- One of twelve equal plates that cut a DC arc of up to 6 kA into short arcs in series. The plates stand at 1.8 mm pitch and need 1 mm of air between them.
- The arc arrives at one end, in the middle, and must be drawn in.
- Held between two fibre cheeks, 0.8 mm thick, with their inner faces 12.2 mm apart. Each cheek can be slotted at two places, 9 mm apart and centred on its 17 mm length.
- Plastic side walls stand 14.8 mm apart, outside the cheeks.
- The assembled stack must hold together while it is handled.
- Twelve in each breaker: 3.6 million a year.

Steel is the choice because it attracts the arc: the field round the current closes through the plate and pulls the arc inward. Pitch less air gap leaves 0.8 mm of thickness.

The plate is 17 mm long and fills the 12.2 mm between the cheeks. At the arc's end a V with a rounded point is cut, about 6 mm wide at the mouth and 7 mm deep. Steel on both sides of the arc draws it toward the point of the V, and from there into the plate.

Two tabs on each side, 3 mm wide, go through the cheeks. The slots are cut 2.8 by 0.78 mm, so the tabs press in tightly and hold the stack without staking. They are 1.2 mm long, so 0.4 mm stands out of the fibre: the rounded corners that lead each tab in end up outside, and its full width grips. The tips stay 0.1 mm from the side walls. The plate is the same on both faces, so it can't be stacked upside down.

At 3.6 million a year it should fall finished from one blanking stroke: flat, without holes, most corners rounded. Nickel plating keeps it from rusting.

The model, in FreeCAD:

```python
"""Splitter plate."""

import math

import FreeCAD as App
import Part
from FreeCAD import Vector

CHUTE_L = 17
CHUTE_HALF = 6.1
SPLITTER_T = 0.8
TAB_W = 3
TAB_L = 1.2
TAB_PITCH = 9


def rounded(points):
    """A face through the points; a third number rounds that corner."""
    corners = [Vector(p[0], p[1], 0) for p in points]
    starts, ends, arcs = [], [], []
    for i, point in enumerate(points):
        corner = corners[i]
        if len(point) == 2:
            starts.append(corner)
            ends.append(corner)
            arcs.append(None)
            continue
        radius = point[2]
        to_previous = (corners[i - 1] - corner).normalize()
        to_next = (corners[(i + 1) % len(corners)] - corner).normalize()
        half_angle = to_previous.getAngle(to_next) / 2
        setback = radius / math.tan(half_angle)
        start = corner + to_previous * setback
        end = corner + to_next * setback
        inward = (to_previous + to_next).normalize()
        middle = corner + inward * (radius / math.sin(half_angle) - radius)
        starts.append(start)
        ends.append(end)
        arcs.append(Part.Arc(start, middle, end).toShape())
    edges = []
    for i, arc in enumerate(arcs):
        edges.append(Part.LineSegment(ends[i - 1], starts[i]).toShape())
        if arc:
            edges.append(arc)
    return Part.Face(Part.Wire(edges))


half = CHUTE_L / 2
side = [(half, 2.8, 0.4), (half, CHUTE_HALF, 0.4)]
for x in (TAB_PITCH / 2, -TAB_PITCH / 2):
    side += [(x + TAB_W / 2, CHUTE_HALF), (x + TAB_W / 2, CHUTE_HALF + TAB_L, 0.4),
             (x - TAB_W / 2, CHUTE_HALF + TAB_L, 0.4), (x - TAB_W / 2, CHUTE_HALF)]
side += [(-half, CHUTE_HALF, 0.4)]
profile = rounded([(half - 8, 0, 0.6)] + side + [(x, -y, *rest) for x, y, *rest in reversed(side)])
plate = profile.translated(Vector(0, 0, -SPLITTER_T / 2)).extrude(Vector(0, 0, SPLITTER_T))

result = plate
Part.show(result)
```
